A rover's wheel hub turns on a fixed axle in abrasive dust. This part closes the hub's inboard end and carries one of its bearings. Positions run outboard from the swing arm's face, at 0.

- Bearing 25 x 47 x 12 mm at 13 to 25. Radial load 350 N; a 240 N push on the hub, outboard, must reach its inboard face.
- Shaft seal 30 x 42 x 7 mm at 4.5 to 11.5.
- Hub shell: bore 120 mm, end face at 18, six M4 threads on a 128 mm circle.
- Wheel rim: bore 140 mm, starts at 12.5, to be centred here.
- A retaining ring, bore 116 mm, lies at 8 to 12 and shares the six screws.
- A fixed 44 mm flange ends at 3; a fixed 98 mm flange starts at 26.5.
- No dust may pass the joint with the shell.
- 160 a year.

Bearing, seal, shell and rim must all share one axis, so I turn the part from 6061-T6 and then drill six 4.5 mm holes.

The bearing seat is 46.98 mm, a light press. The motor inside warms the hub, and 40 °C of warming opens the aluminium seat by 0.02 mm more than the steel ring grows, which is the whole grip, so the outer ring goes in with retaining compound. A lip with a 38 mm bore, 1.5 mm thick, separates it from the seal and passes the 240 N push to the bearing's inboard face. The seal sits in a 42 mm bore.

A 119.92 mm spigot enters the shell and a 139.84 mm flange centres the rim. The flange is 6 mm thick and is clamped between retaining ring and shell. A 115.4 mm step centres that ring.

The spigot has a groove 2.8 mm wide with a 116.8 mm floor. A 2 mm O-ring there has 1.6 mm of room to the shell's bore, a squeeze of 20%.

The 52 mm boss starts at 4. It leaves 1 mm to the fixed 44 mm flange, which overlaps the seal's bore and keeps coarse dust off the lip.

The model, in CadQuery:

```python
"""Hub cover."""

import cadquery as cq

SEAL_BOSS_Z, COVER_Z, BEAD_Z, SHELL_Z = 4, 8, 12, 18
MAIN_BEARING_Z = 13
SHELL_BORE = 120
O_RING_CORD = 2
O_GROOVE_Z = 20
O_GROOVE_W = 2.8
EASY = 0.08
TIGHT = 0.02
CLEAR = {3: 3.4, 4: 4.5, 5: 5.5, 6: 6.6, 8: 9, 10: 10.5}  # ISO 273
MAIN_B_OUTSIDE, MAIN_B_WIDTH = 47, 12  # ISO 15, 6005 with two rubber seals
MAIN_BEARING_TOP = MAIN_BEARING_Z + MAIN_B_WIDTH
RIM_BORE = 140


def broken(profile):
    """A turned profile of (diameter, z) or (diameter, z, chamfer), as points (radius, z) with its chamfers cut."""
    corners, points = [cq.Vector(p[0] / 2, p[1]) for p in profile], []
    for k, (corner, given) in enumerate(zip(corners, profile)):
        near = (corners[k - 1], corners[(k + 1) % len(corners)])
        points += [corner + (n - corner).normalized() * given[2] for n in near] if len(given) > 2 else [corner]
    return [(p.x, p.y) for p in points]


SEAL_D = 42
SEAL_W = 7
SHAFT_SEAL_Z = SEAL_BOSS_Z + 0.5
SEAL_BOSS_D = 52
COVER_LIP_D = 38
BEAD_RING_BORE = 116
HUB_COVER = [
    (SEAL_D, SEAL_BOSS_Z, 0.5), (SEAL_BOSS_D, SEAL_BOSS_Z, 0.5), (SEAL_BOSS_D, COVER_Z), (BEAD_RING_BORE - 0.6, COVER_Z, 0.5), (BEAD_RING_BORE - 0.6, BEAD_Z),
    (RIM_BORE - 2 * EASY, BEAD_Z, 0.5), (RIM_BORE - 2 * EASY, SHELL_Z, 0.5), (SHELL_BORE - EASY, SHELL_Z), (SHELL_BORE - EASY, MAIN_BEARING_TOP, 0.5),
    (MAIN_B_OUTSIDE - TIGHT, MAIN_BEARING_TOP, 0.5), (MAIN_B_OUTSIDE - TIGHT, MAIN_BEARING_Z), (COVER_LIP_D, MAIN_BEARING_Z),
    (COVER_LIP_D, SHAFT_SEAL_Z + SEAL_W), (SEAL_D, SHAFT_SEAL_Z + SEAL_W),
]
O_GROOVE_D = SHELL_BORE - 1.6 * O_RING_CORD

cover = cq.Workplane("XZ").polyline(broken(HUB_COVER)).close().revolve(360, (0, 0, 0), (0, 1, 0))

o_groove = (
    cq.Workplane("XY", origin=(0, 0, O_GROOVE_Z))
    .circle(SHELL_BORE / 2)
    .circle(O_GROOVE_D / 2)
    .extrude(O_GROOVE_W)
)
cover_holes = (
    cq.Workplane("XY", origin=(0, 0, BEAD_Z))
    .polarArray(64, 30, 360, 6)
    .circle(CLEAR[4] / 2)
    .extrude(SHELL_Z - BEAD_Z)
)

result = cover.cut(o_groove).cut(cover_holes)
```
